In a 400 A breaker a yoke links the moulded handle to two toggle springs. Design one half; a mirrored half meets it at the mid-plane, 1,000 pairs a year. Sizes are from the pivot, forward meaning toward the line terminals. The half turns 41° on a 6.9 mm rivet shoulder, inside a frame wall whose face is 25.5 mm from the mid-plane. The handle's seat is 54.5 mm above, 21 mm long, with a 3.5 mm tapping screw 7 mm from the mid-plane. A 5 mm spring pin is pressed in 13 mm forward and 42.6 mm up, and loads each half with 310 N. The spring, 14.6 mm across, runs 14.8 mm from the mid-plane. If the contacts weld, the half must stop against a 5 mm drive pin, then 1.1 mm forward and 25.8 mm down, which ends 20 mm from the mid-plane.

Everything hangs on one flat leg between spring and frame, so I cut it from 2 mm steel. Its outer face is 25.2 mm from the mid-plane, 0.3 mm inside the frame, and its inner face clears the spring by 1.1 mm.

At the top it bends inward to a flange under the handle's seat, with a hole for the screw. An ear reaches forward to the spring pin, where 310 N on 5 x 2 mm is 31 MPa. That hole is reamed to 4.97 mm for the press fit, and the pivot's to 7 mm to run freely.

The drive pin ends at 20 mm, so a straight leg would pass outside it. Below the pivot the leg is therefore joggled in by 6 mm and becomes a horn, 6 mm wide, which meets the pin from behind. The blank is laser-cut, joggled and bent over a mandrel, reamed in a jig and zinc-plated.

The part in OpenSCAD (millimetres):

```openscad
// Handle yoke. One side of it, about its pivot: in one piece it would be too deep for the brake. The ear holds the anchor pin;
// below the pivot the leg is joggled in, as a horn behind the drive pin.

$fn = 96;

BRACKET_T = 2;
BRACKET_R = 2;
CLEAR_TAPPING = 3.8;  // for a 3.5 screw
TIGHT = 0.03;
HANDLE_SLOT = [60, 40];
SLOT_LIP = 3.2;  // behind the grip at the slot's OFF end
GRIP_T = 14;
GRIP_ROOT = 63.5;
CASE_SPLIT = 40;
CROSSBAR = [-14, CASE_SPLIT];
ARM_PIN = [30, -16.5];
PIVOT = 5;
YOKE_BORE = 7;
LINK_EYE = 5.5;
HANDLE_PIN = [8, 48];
YOKE_W = 50.4;
YOKE_H = 54.5;
YOKE_LEG = 20;
YOKE_WAIST = 7;
// about the handle's pivot: the toggle snaps shut at 33 degrees from OFF, and open at 16
ANCHOR_R = 44.5;
ANCHOR_LEAD = 17;
HORN_W = 38.4;
HORN_JOGGLE = [-6, -16.5];
HORN_THROAT = 1;
HORN_T = 6;
HORN_AT = 11;  // with welded tips, the yoke's horns meet the drive pin so far from OFF
SHIELD_PLAY = 0.4;
HANDLE_SCREW_Y = 7;
MECH_CORNER = 5;

function polar(origin, radius, angle) = origin + radius * [cos(angle), sin(angle)];

function bearing(a, b) = atan2(b.y - a.y, b.x - a.x);

// The turn from one bearing to another, from -180 to 180.
function turn_between(a, b) = (b - a + 540) % 360 - 180;

// A point as a piece sees it that lies at the origin, turned by the angle.
function seen(point, origin, angle = 0) =
    polar([0, 0], norm(point - origin), bearing(origin, point) - angle);

// How far a point turns about [0, 0] until it stands at this level.
function tilt(point, level) =
    let (reach = norm(point))
    round(100 * abs(asin(level / reach) - asin(point.y / reach))) / 100;

HANDLE_OFF = tilt([GRIP_ROOT, GRIP_T / 2], HANDLE_SLOT.x / 2 - SLOT_LIP + HANDLE_PIN.x);  // the handle's lean from upright at OFF
ANCHOR_AT = polar([0, 0], ANCHOR_R, 90 - ANCHOR_LEAD);
ARM_PIN_ON = CROSSBAR + ARM_PIN;

// The points of a corner p between a and b, rounded if p has a radius as its third value.
function corner(a, p, b) =
    let (r = is_undef(p[2]) ? 0 : p[2], at = [p.x, p.y])
    r == 0 ? [at] :
    let (
        way = bearing(a, p),
        turn = turn_between(way, bearing(p, b)),
        side = sign(turn),
        centre = polar(at, r / cos(turn / 2), way + turn / 2 + 90 * side),
        steps = ceil($fn * abs(turn) / 360)
    )
    [for (i = [0:steps]) polar(centre, r, way - 90 * side + turn * i / steps)];

module rounded_polygon(points) {
    n = len(points);
    polygon([for (i = [0:n - 1]) each corner(points[(i + n - 1) % n], points[i], points[(i + 1) % n])]);
}

// A sheet of thickness t, bent along its middle line with inside radius r, centred on the plane.
module fold(line, t, r, length) {
    last = len(line) - 1;
    ways = [for (i = [0:last - 1]) bearing(line[i], line[i + 1])];
    turns = [0, for (i = [1:last - 1]) turn_between(ways[i - 1], ways[i]), 0];

    function face_point(i, s) = concat(
        polar(line[i], s * t / 2 / cos(turns[i] / 2), ways[max(i - 1, 0)] + turns[i] / 2 + 90),
        turns[i] == 0 ? 0 : s * turns[i] > 0 ? r : r + t
    );

    linear_extrude(length, center = true)
        rounded_polygon([
            for (i = [0:last]) face_point(i, -1),
            for (i = [last:-1:0]) face_point(i, 1)
        ]);
}

// A round hole's cutter, to this reach on both sides of the plane.
module pierce(spot, d, reach = 8) {
    translate(spot)
        cylinder(d = d, h = 2 * reach, center = true);
}

h = BRACKET_T / 2;
upper = HORN_JOGGLE[0];
lower = HORN_JOGGLE[1];
pin = seen(ARM_PIN_ON, HANDLE_PIN, HANDLE_OFF - HORN_AT);
face = pin.x - PIVOT / 2;
toe = pin.y - PIVOT / 2;
neck = YOKE_H - 3 * BRACKET_T;
knuckle = lower - BRACKET_T;

// the leg's outline trims the sheet at the toe
section = [
    [SHIELD_PLAY, YOKE_H - h],
    [YOKE_W / 2 - h, YOKE_H - h],
    [YOKE_W / 2 - h, upper],
    [HORN_W / 2 - h, lower],
    [HORN_W / 2 - h, toe - 1]
];
ear = [
    [ANCHOR_AT.x + LINK_EYE, ANCHOR_AT.y - LINK_EYE, MECH_CORNER],
    [ANCHOR_AT.x + LINK_EYE, neck, MECH_CORNER]
];

module leg() {
    rounded_polygon([
        [face - HORN_T, toe],
        [face, toe],
        [face, pin.y + 1],
        [HORN_THROAT, knuckle],
        [YOKE_WAIST, 0],
        each ear,
        [YOKE_LEG / 2, neck],
        [YOKE_LEG / 2, YOKE_H + 1],
        [-YOKE_LEG / 2, YOKE_H + 1],
        [-YOKE_LEG / 2, neck],
        [-YOKE_WAIST, 0],
        [-HORN_T, upper + BRACKET_T],
        [-HORN_T, knuckle]
    ]);
}

module yoke() {
    difference() {
        intersection() {
            rotate([90, 0, 90])
                fold(section, BRACKET_T, BRACKET_R, 2 * YOKE_LEG);
            rotate([90, 0, 0])
                linear_extrude(2 * YOKE_W, center = true)
                    leg();
        }
        rotate([90, 0, 0]) {
            pierce([0, 0], YOKE_BORE, YOKE_W);
            pierce(ANCHOR_AT, PIVOT - TIGHT, YOKE_W);
        }
        translate([0, 0, YOKE_H])
            pierce([0, HANDLE_SCREW_Y], CLEAR_TAPPING);
    }
}

yoke();
```
